Two side plates join a camera dolly's levelling shaft to the ring that holds the camera; this is the right one. Datum: the shaft's axis and the arm's middle plane.

- The shaft ends in a 22 mm square with 4 mm corners, from 28 to 37.8 mm out.
- The ring's flat side stands 28 mm out and ends at a shoulder 122 mm ahead of the axis. It has two M8 threads, 107 mm ahead of the axis and 30 and 64 mm below it.
- The arm swings beside the plate. Its narrowed end has its face 27 mm out and leaves a round space of 90 mm radius. Below, it is cut away further, to a straight edge. With the arm raised by 65°, its limit, this edge lies level, 83 mm below the axis and 34 to 58 mm ahead.
- The folded plate passes the lower link, 47.5 mm out, with its screw heads.
- A cover disc, 150 mm across and 1.9 mm thick, lies flush over the shaft's end. Three M4 screws hold it on a 62 mm radius.
- Load: half of 600 N, acting 170 mm ahead.
- 50 a year.

The load is small for the space: 300 N x 170 mm = 51 N m. What matters is that the mount doesn't twist, so I make the plate a full disc of 87 mm radius with a deep tongue, and not a thin arm. It clears the arm's round space by 3 mm and its face by 1 mm. The tongue's underside lies 80 mm below the axis at the ring. Run straight back to the disc, it would close to 3 mm over the arm's straight edge as the arm rises, and could crush a finger. So from 92 mm ahead it slopes up to the disc at 45°, which leaves 26 mm between slope and edge at full lift; ISO 13854 asks 25 mm for a finger. The disc's own rim is round about the axis, so its gap to the arm stays the same as the arm turns. But along the straight edge this gap narrows from 14 to 3 mm, and the wide end leads as the arm rises, so a finger on the rim can still be drawn in and crushed. The arm therefore needs a warning sign beside it before it is used. The model below lacks this sign. Where the slope meets the disc, the tongue is still 45 mm deep, and 300 N x 103 mm = 31 N m bends it with less than 10 MPa. The same gap closes at the left plate, so I ask its designer for the same slope.

It is 12 mm thick, from 28 to 40 mm out, which leaves 7.5 mm to the lower link for screw heads. The tongue runs 122 mm forward and is 66 mm deep at the ring, so that both M8 screws fit 34 mm apart. Their pair takes the remaining moment with about 560 N each. They are countersunk to stay flush.

A recess 2 mm deep takes the cover disc. At the shaft 10 mm of thickness is left for the square hole, whose flanks bear with about 80 MPa. That suits 6061, milled from plate and anodised. The inside corners between disc and tongue are rounded to 8 mm.

The model, in build123d:

```python
"""Nose cheek right."""

import math
from build123d import *

UPPER_HALF, NOSE_HALF, NOSE_R, CHEEK_OUT = 38, 27, 87, 40
RING_Z = (-80, -14)
TONGUE_X = -122
SLOPE_X, SLOPE = -92, 27  # from here the tongue's underside rises at 45 degrees into the disc, to leave a finger room over the arm's edge
RING_SCREWS = [(-107, -30), (-107, -64)]
DISC_R = 75
DISC_SCREW_R = 62
NOSE_SQUARE = 22
CLEAR = {3: 3.4, 4: 4.5, 5: 5.5, 6: 6.6, 8: 9, 10: 11, 12: 13.5}
CUT = Mode.SUBTRACT
RIGHT = (0, 1, 0)
HANG = (Align.CENTER, Align.CENTER, Align.MAX)


def on(x, y, z, out):
    """A place on a face, with its z pointing out of the face."""
    return Location(Plane((x, y, z), x_dir=(1, 0, 0) if abs(out[0]) < 0.01 else (0, 0, 1), z_dir=out))


def polar(r, angle, centre=(0, 0)):
    return centre[0] + r * math.cos(math.radians(angle)), centre[1] + r * math.sin(math.radians(angle))


def disc(r, at=(0, 0)):
    with BuildSketch() as sketch:
        with Locations(at):
            Circle(r)
    return sketch.sketch


def oblong(xs, ys, r=0):
    with BuildSketch() as sketch:
        with Locations((sum(xs) / 2, sum(ys) / 2)):
            Rectangle(abs(xs[1] - xs[0]), abs(ys[1] - ys[0]))
        if r:
            fillet(sketch.vertices(), r)
    return sketch.sketch


def square(size, r):
    return oblong((-size / 2, size / 2), (-size / 2, size / 2), r)


def fill_corners(r):
    """Gives the sketch's hollow corners the radius that a cutter leaves."""
    offset(amount=r)
    offset(amount=-r)


def across(sketch, y0, y1, mode=Mode.ADD):
    """Extrudes a sketch drawn in x and z."""
    extrude(Plane.XZ.offset(-y0) * sketch, amount=y1 - y0, dir=RIGHT, mode=mode)


def drilled(places, d, depth):
    with Locations(*places):
        Cylinder(d / 2, depth, align=HANG, mode=CUT)


def countersunk(places, d, depth):
    drilled(places, CLEAR[d], depth)
    with Locations(*places):
        Cone(d / 2, 1.12 * d, 0.62 * d, align=HANG, mode=CUT)


def flanks(points, y, side):
    """Places for points (x, z) on a face that looks to one side."""
    return [on(x, y, z, (0, side, 0)) for x, z in points]


DISC_SCREWS = [polar(DISC_SCREW_R, 90 + 120 * k) for k in range(3)]
side = 1

with BuildPart() as part:
    with BuildSketch() as side_view:
        Circle(NOSE_R)
        low, high = RING_Z
        Polygon((TONGUE_X, low), (SLOPE_X, low), (SLOPE_X + SLOPE, low + SLOPE), (SLOPE_X + SLOPE, high), (TONGUE_X, high), align=None)
        fill_corners(8)
        add(square(NOSE_SQUARE, 4), mode=CUT)
    across(side_view.sketch, side * (NOSE_HALF + 1), side * CHEEK_OUT)
    across(disc(DISC_R + 0.3), side * UPPER_HALF, side * CHEEK_OUT, CUT)
    drilled(flanks(DISC_SCREWS, side * UPPER_HALF, side), 4, UPPER_HALF - NOSE_HALF - 1)
    countersunk(flanks(RING_SCREWS, side * CHEEK_OUT, side), 8, CHEEK_OUT - NOSE_HALF - 1)

result = part.part
```
